- Covers the well in a robot's shoulder deck where two cable bundles, 8 and 7 mm thick, come up the waist axis and turn sideways into a tunnel below the deck.
- Datum: waist axis on the deck, z up, y along the shoulder axis.
- Well: Ø62. The cables leave a sleeve 30 mm below the deck.
- Deck threads: four M3 at x ±36, y ±18.
- Above turns a drum whose underside is at z 17.5.
- A stop cushion lies on the deck from y 37.5 outward.
- No load but the cables' own push. Indoors, in view; 300 a year.

The cables need height to turn over, and the drum leaves 17.5 mm. I use a shallow dome 10 mm high, which gives the bend 8.8 mm above the deck and keeps 7.5 mm clear of the drum. The dome meets the deck at 33 mm radius, just outside the well.

A round dome can be spun from a disc on a simple former, which suits 300 a year better than a pair of press tools. Half-hard 1050 aluminium, 1.21 mm thick, spins easily and is stiff enough once domed.

The brim runs out to 44 mm radius to take the four screws. A full brim would run over the cushion, so it is trimmed to 73 mm across y. That leaves two ears with the holes and 1 mm to the cushion. The foot of the dome is rounded 4 mm on its underside.

The model, in build123d:

```python
"""Cable hood. A spun dome over the well in which the harness leaves J1; its brim is trimmed to two ears."""

from collections import namedtuple
from build123d import *

DECK = -71
ORIGIN = Location()
DOWN = (Align.CENTER, Align.CENTER, Align.MAX)


def grid(across, up, x=0, y=0):
    """The four corners of a rectangle."""
    return [(x + i * across / 2, y + j * up / 2) for i, j in ((1, 1), (-1, 1), (-1, -1), (1, -1))]


DUCT_R, DUCT_FLANGE, DUCT_WIDTH, DUCT_HEIGHT, DUCT_SHEET = 33, 44, 73, 10, 1.21
Bolts = namedtuple("Bolts", "at points size length grip washers shallow", defaults=[(), False])
CLEARANCE = {2.5: 2.9, 3: 3.4, 4: 4.5, 5: 5.5}
HEAD = {3: 5.5, 4: 7, 5: 8.5, 8: 13}
DUCT = Bolts(Pos(0, 0, DECK), grid(72, 36), 3, 6, DUCT_SHEET)


def holes(at, points, diameter, depth):
    """Cuts holes from a face into the piece that is being built."""
    with Locations(*[at * Pos(x, y) for x, y in points]):
        Cylinder(diameter / 2, depth, align=DOWN, mode=Mode.SUBTRACT)


def clear(bolts, at=None, counterbore=0):
    """Cuts the clearance holes of a joint through what it clamps."""
    under_head = (at or bolts.at) * Pos(0, 0, bolts.grip)
    holes(under_head, bolts.points, CLEARANCE[bolts.size], bolts.grip)
    if counterbore:
        holes(under_head * Pos(0, 0, counterbore), bolts.points, HEAD[bolts.size] + 0.5, counterbore)


def hood_line():
    """The inside of the cable hood, from its crown out to its flange."""
    crown = DUCT_HEIGHT - DUCT_SHEET
    with BuildLine() as inside:
        Polyline((0, crown), (DUCT_R / 2, crown), (DUCT_R, 0), (DUCT_FLANGE, 0))
        for corner, radius in (((DUCT_R / 2, crown), 50), ((DUCT_R, 0), 4)):
            fillet(inside.vertices().sort_by_distance(corner)[0], radius)
    return inside.wire()


with BuildPart() as hood:
    with BuildSketch(Plane.XZ):
        add(Face(hood_line().offset_2d(DUCT_SHEET, side=Side.LEFT)))
    revolve(axis=Axis.Z)
    Box(3 * DUCT_FLANGE, DUCT_WIDTH, 3 * DUCT_HEIGHT, mode=Mode.INTERSECT)
    clear(DUCT, ORIGIN)

result = hood.part
```
